Needed: the hand-turned nut of a vacuum pipe clamp, 100,000 a year at low cost. Heights are from the nut's bearing face, along the bolt.
- Bolt M6 x 1; its tip stands at 17.7 mm when tight.
- It bears on a loose washer, 6.5 mm bore and 11.5 mm outside.
- Two pips beside the washer rise 0.4 mm past the bearing face, 6.4 mm from the bolt's axis.
- The clamp's ring has a radius of 26.75 mm. Its centre is 31.5 mm to the side of the bolt and 14 mm behind the bearing face. The turning nut must miss it.
- Swept diameter at most 35 mm.
- Bare fingers apply up to 2 N m; the bolt then pulls 1.67 kN.
- Indoors, wiped with alcohol, with bakes at 120 °C.

Two tall wings give bare fingers their grip, and zinc die casting forms them cheaply at this volume. The die parts through the middle of the wings, which have 3° of draft to each side. The hole is cored, then tapped and countersunk.

The wings span 28.5 mm at the top but start at only 9 mm across, just above the collar. A full-width wing at the foot would strike the clamp's ring. The 10.4 mm collar passes inside the pips. Between the wings is a 9 mm gap for the bolt's tip, which stands above the 10.3 mm hub.

About 10 mm of thread keeps the soft metal lightly loaded: 1670/(π × 6 × 10) = 9 MPa in shear. Shallow panels, 0.5 mm deep, take thumb and finger. Nickel plating covers the zinc.

The weak point is heat. Zinc under load creeps quickly at 120 °C, so expect to tighten the nut again after a bake.

The model, in build123d:

```python
"""Wing nut, lying along +X: the bearing face is at X = 0, and the brief's heights run along X."""

from math import radians, tan
from build123d import *

THREAD_D = 6
COLLAR_D, COLLAR_H, COLLAR_STEP = 10.4, 2, 0.3
HUB_D, HUB_TOP_D, HUB_H, HUB_EDGE = 10, 8.2, 10.3, 0.4
COUNTERSINK_D = 6.6
NUT_H, WING_SPAN, WING_GAP, WING_T = 22.5, 28.5, 9, 3.8
WING_BELLY = (12, 11.2)
NOTCH_X, WING_FOOT = HUB_H - 0.5, 1
WING_CORNER, WING_EDGE, WING_DRAFT = 1, 0.6, 3
PANEL_ARC = [(12, 6.4), (16, 11), (21, 12)]
PANEL_NOSE, PANEL_CORNER, PANEL_DEPTH, PANEL_SLOPE = 1.8, 1.3, 0.5, 35
tapped = True

with BuildPart() as nut:
    # one side of one wing, drafted from its middle plane, with its thumb panel
    with BuildSketch() as wing:
        with BuildLine():
            root, tip = (COLLAR_H, WING_GAP / 2), (NUT_H, WING_SPAN / 2)
            ThreePointArc(root, WING_BELLY, tip)
            Polyline(tip, (NUT_H, WING_GAP / 2), (NOTCH_X, WING_GAP / 2), (NOTCH_X, WING_FOOT), (COLLAR_H, WING_FOOT), root)
        make_face()
        fillet(wing.vertices().filter_by(lambda v: v.X > HUB_H / 2 and v.Y > WING_GAP / 4), WING_CORNER)
    extrude(amount=WING_T / 2, dir=(0, 0, 1))
    draft(nut.faces().sort_by(Axis.Z)[1:-1], Plane.XY, WING_DRAFT)
    fillet(nut.faces().sort_by(Axis.Z)[-1].edges(), WING_EDGE)
    with BuildSketch(Plane.XY.offset(WING_T / 2)) as panel:
        with BuildLine():
            nose, _, heel = PANEL_ARC
            ThreePointArc(*PANEL_ARC)
            Polyline(heel, (heel[0], nose[1]), nose)
        make_face()
        fillet(panel.vertices().sort_by(Axis.X)[0], PANEL_NOSE)
        fillet(panel.vertices().group_by(Axis.X)[-1], PANEL_CORNER)
    extrude(amount=-PANEL_DEPTH, taper=PANEL_SLOPE, mode=Mode.SUBTRACT)
    mirror(about=Plane.XY)
    mirror(about=Plane.XZ)
    # collar and hub
    with BuildSketch(Plane.XZ) as hub:
        crown = HUB_TOP_D / 2 * tan(radians(WING_DRAFT))
        top, foot = (HUB_H, HUB_TOP_D / 2), (0, COLLAR_D / 2)
        Polygon((0, 0), (HUB_H + crown, 0), top, (COLLAR_H + COLLAR_STEP, HUB_D / 2), (COLLAR_H, COLLAR_D / 2), foot, align=None)
        fillet([hub.vertices().sort_by_distance((x, 0, r))[0] for x, r in (top, foot)], HUB_EDGE)
    revolve(axis=Axis.X)
    if tapped:
        with Locations(Plane.YZ):
            Hole(THREAD_D / 2)
            Cone(COUNTERSINK_D / 2, 0, COUNTERSINK_D / 2, align=(Align.CENTER, Align.CENTER, Align.MIN), mode=Mode.SUBTRACT)

result = nut.part
```
